Links the shoulder and elbow joints of a robot arm, whose axes are 408 mm apart. Distances count from the shoulder axis.

- A flange at each end has a shoulder, at 82 mm and at 326 mm, and a sleeve 82.9 mm across that reaches 30 mm inward from it. The sleeves are glued in, with 0.05 mm of glue all round.
- A 4 mm dowel, 6 mm from each shoulder and in one line, sets both flanges parallel while the glue cures.
- Four wires run inside.
- Split covers round the ends leave an opening of 90.6 mm.
- Bending moment 207 N m at peak. A 5 kg load at 961 mm may sink by 0.2 mm at most through this part's bending.
- The arm is lifted by hand, so weight counts. Rented units get knocked.
- 1,000 a year.

Stiffness for little weight, with wires inside, means a large thin tube. The covers allow 90 mm outside. The sleeves need an 83 mm seat, so 3.5 mm of wall remains there. I take drawn 6061-T6 tube with a 4 mm wall, which leaves 0.5 mm to bore away for true seats.

The second moment of area is π/64 × (90⁴ − 82⁴) = 1.0 million mm⁴. The 49 N load then sinks by 49 × 757² × 244 / (69,000 × 1.0 million) = 0.1 mm, half of what is allowed. At the bored ends 207 N m causes about 10 MPa, so strength is no concern.

The tube is faced to 244 mm, the distance between the shoulders. Each seat is 31 mm deep, 1 mm more than the sleeve, so the flange seats on its shoulder. The mouths have 0.4 mm chamfers, and the dowel holes go through the wall.

The part in FreeCAD (millimetres):

```python
"""Upper tube. z runs toward the elbow from the tube's lower end, which stands 82 mm from the shoulder axis."""

import math
import FreeCAD as App
import Part
from FreeCAD import Vector

UPPER_ARM = 408
port_x = 70
recess = 5
EDGE = 0.4
floor_x = port_x - recess
d, wall, seat_d = 90, 4, 83
rim = (10.5, 17)
sleeve = 30
DOWEL, DOWEL_LENGTH, DOWEL_IN, DOWEL_AT = 4, 6, 6, 180
length = UPPER_ARM - 2 * (floor_x + rim[1])


def outline(points):
    """The corners of a profile; a third number chamfers that corner."""
    corners = []
    for k, (r, z, *edge) in enumerate(points):
        for other in (points[k - 1], points[(k + 1) % len(points)]) if edge else ():
            share = edge[0] / math.dist((r, z), other[:2])
            corners.append((r + (other[0] - r) * share, z + (other[1] - z) * share))
        if not edge:
            corners.append((r, z))
    return corners


def section(points):
    """The half section (r, z) of a round piece."""
    corners = [Vector(r, 0, z) for r, z in outline(points)]
    return Part.Face(Part.makePolygon(corners + corners[:1]))


def arm_tube_profile():
    seat, bore, depth = seat_d / 2, d / 2 - wall, sleeve + 1
    return [(bore, depth), (seat, depth), (seat, 0, EDGE), (d / 2, 0, EDGE), (d / 2, length, EDGE), (seat, length, EDGE),
            (seat, length - depth), (bore, length - depth)]


def tube_dowels():
    """The dowel holes, run 1 mm past the tube's outside."""
    holes = []
    for z in (DOWEL_IN, length - DOWEL_IN):
        hole = Part.makeCylinder(DOWEL / 2, DOWEL_LENGTH + 1, Vector(d / 2 - DOWEL_LENGTH, 0, z), Vector(1, 0, 0))
        hole.rotate(Vector(0, 0, 0), Vector(0, 0, 1), DOWEL_AT)
        holes.append(hole)
    return holes


tube = section(arm_tube_profile()).revolve(Vector(0, 0, 0), Vector(0, 0, 1), 360)
for hole in tube_dowels():
    tube = tube.cut(hole)

result = tube
Part.show(result)
```
